An upright linear module on a glue robot needs a cover that keeps dust and glue threads off its rail and ball screw while the carriage passes on both sides. Heights count from the module's base, widths from its middle. The module is 200 mm long, with an end cap 10 mm thick at each end. The caps are 73.4 mm wide at the top and crowned, from 56 mm high at the sides to 60.5 mm in the middle. Each has two M3 threads, 15.5 mm off the middle and 5 mm out from the module. The carriage's web passes below at 53 mm, its wings stand 41.5 mm out on each side, and a tool plate slides across in front at 66 mm. The machine's other three modules need the same section, 2.36 m in all, and 120 machines are built a year.

With 2.6 m of the same section in every machine, about 310 m a year, an extrusion die pays. The cover is extruded in 6063-T6, sawn to 220 mm so that it laps both end caps, brushed at its ends and anodised.

It is 79 mm wide, which leaves 2 mm to the carriage's wings. The skirts reach down to 54.5 mm, 1.5 mm above the moving web, so dust has to go round a corner to get in. The crown rises to 63 mm, 3 mm short of the tool plate. It follows the caps and is stiffer under a hand than flat sheet.

The wall is 2.5 mm thick, enough to sink M3 heads flush, as the tool plate passes over them. Inside it measures 74 mm, so the caps centre it with 0.3 mm at each side. Four screws hold it.

CAD program (build123d, mm):

```python
"""Z cover."""

import math
from build123d import *

EDGE_BREAK = 0.3  # on the cut edges that a hand meets
COVER_W, COVER_TOP, COVER_EDGE, COVER_T, COVER_SKIRT, COVER_SCREW = 79, 63, 58, 2.5, 54.5, 15.5
CAP_T = 10
AXES = {"Y": dict(length=800, rail=20, u=-15.5, start=10, run=780, carriage=160, blocks=(-40, 40), screws=(-65, 65), pose=580),
        "X": dict(length=604, rail=15, u=-21, start=102, run=500, carriage=124, blocks=(-31, 31), screws=(-56, 56), pose=325),
        "Z": dict(length=200, rail="15 short", u=-21, start=4, run=192, carriage=89, blocks=(-24, 24), screws=(-34, 34), pose=50.5)}
HEAD_L = 50
PX = (1, 0, 0)
PY = (0, 1, 0)
UP = (0, 0, 1)
DOWN = (0, 0, -1)
CUT, LOW = Mode.SUBTRACT, (Align.CENTER, Align.CENTER, Align.MIN)
CLEAR = {3: 3.4, 4: 4.5, 5: 5.5, 6: 6.6, 8: 9}  # clearance holes


def at(point=(0, 0, 0), z=UP, x=None):
    """A place whose own z points along z."""
    return Location(Plane(origin=point, z_dir=z, x_dir=x or (PY if abs(z[0]) > 0.9 else PX)))


def rods(d, points, way, length, mode=Mode.ADD):
    with Locations(*[at(p, way) for p in points]):
        Cylinder(d / 2, length, align=LOW, mode=mode)


def holes(d, points, way, depth, bore=None, sink=None):
    """Holes from points along way; bore is a counterbore's diameter and depth, sink a 90 degree countersink's diameter."""
    rods(d, points, way, depth, CUT)
    if bore:
        rods(bore[0], points, way, bore[1], CUT)
    if sink:
        mouth = bore[0] if bore else d
        with Locations(*[at(p, way) for p in points]):
            Cone(sink / 2, mouth / 2, (sink - mouth) / 2, align=LOW, mode=CUT)


def prism(face, axis, start, end, mode=Mode.ADD):
    """Extrudes a face along X (drawn in y, z), Y (drawn in x, z) or Z."""
    plane, way = {"X": (Plane.YZ.offset(start), PX), "Y": (Plane.XZ.offset(-start), PY), "Z": (Plane.XY.offset(start), UP)}[axis]
    extrude(plane.location * face, end - start, dir=way, mode=mode)


def crown(u):
    """Height of the cover's top at u."""
    rise = COVER_TOP - COVER_EDGE
    r = (COVER_W ** 2 / 4 + rise ** 2) / (2 * rise)
    return COVER_TOP - r + math.sqrt(r * r - u * u)


def cover_section():
    half, inner = COVER_W / 2, COVER_W / 2 - COVER_T
    with BuildSketch() as section:
        with BuildLine():
            ThreePointArc((-half, COVER_EDGE), (0, COVER_TOP), (half, COVER_EDGE))
            ThreePointArc((-inner, crown(inner) - COVER_T), (0, COVER_TOP - COVER_T), (inner, crown(inner) - COVER_T))
            for side in (-1, 1):
                Polyline((side * half, COVER_EDGE), (side * half, COVER_SKIRT), (side * inner, COVER_SKIRT), (side * inner, crown(inner) - COVER_T))
        make_face()
    return section.sketch.face()


def module_end(axis):
    return AXES[axis]["length"] + HEAD_L * (axis == "Y")


def cover_screws(axis):
    return [(s, u, crown(u) - 0.4) for s in (-CAP_T / 2, module_end(axis) + CAP_T / 2) for u in (-COVER_SCREW, COVER_SCREW)]


axis = "Z"

with BuildPart() as cover:
    prism(cover_section(), "X", -CAP_T, module_end(axis) + CAP_T)
    chamfer(cover.faces().filter_by(Axis.X).edges(), EDGE_BREAK)  # the sawn ends are brushed
    holes(CLEAR[3], [(s, u, w + 1) for s, u, w in cover_screws(axis)], DOWN, 2 * COVER_T, sink=6.72 + 2)

result = cover.part
```
